The fixed half of a capacitive position sensor needs a measuring electrode. It sits insulated inside an earthed guard ring and looks at a larger moving plate.

All distances run from the sensing face, backward:
- Gap to the moving plate 0.25 mm at mid-travel, where the sensor should read 4 pF.
- Guard ring: bore 12.4 mm, sensing face level with the electrode's. The two are lapped together after bonding.
- Alumina washer, 10 mm outside, 5.3 mm bore, from 1.2 to 2.2 mm. It carries and centres the electrode.
- Behind the washer the guard has a 5 mm hole, which ends at 5.45 mm. The signal lead must be bonded on from behind, clear of the guard.

The stage takes two, so 100 are needed a year.

The capacitance fixes the area: 4 pF at 0.25 mm needs 4 x 0.25 / 0.00885 = 113 mm², a disc 12 mm across. In the 12.4 mm bore that leaves an even 0.2 mm of air to the guard, so the field at the electrode's edge stays straight.

Disc, pilot and stem lie on one axis, so the electrode is turned in one piece from 7075-T6. The guard and electrode are lapped as one face, and a soft plated layer would not survive that; bare aluminium does.

The disc is 1.2 mm thick and rests on the washer. A pilot, 5.25 mm across and 0.5 mm long, centres it in the washer's bore.

The stem is 3 mm thick, with 1 mm of air round it in the guard's hole. It ends at 6.1 mm, which is 0.65 mm beyond the guard, so the lead can be bonded to it in the open.

The model, in build123d:

```python
"""Probe electrode."""

from build123d import *

MOUTH = 0.3  # chamfer at the stem's free end
ELECTRODE_D = 12
ELECTRODE_T = 1.2
STEM_D = 3
STEM_L = 4.4
ALUMINA_BORE = 5.3
PILOT_L, GLUE = 0.5, 0.05
MIN_Z = (Align.CENTER, Align.CENTER, Align.MIN)
ELECTRODE_STEPS = [(ELECTRODE_D, ELECTRODE_T), (ALUMINA_BORE - GLUE, PILOT_L), (STEM_D, STEM_L)]
steps = ELECTRODE_STEPS

with BuildPart() as piece:
    z = 0
    for d, length in steps:
        with Locations((0, 0, z)):
            Cylinder(d / 2, length, align=MIN_Z)
        z += length
    chamfer(piece.edges().filter_by(GeomType.CIRCLE).sort_by(Axis.Z)[-1], MOUTH)

result = piece.part
```
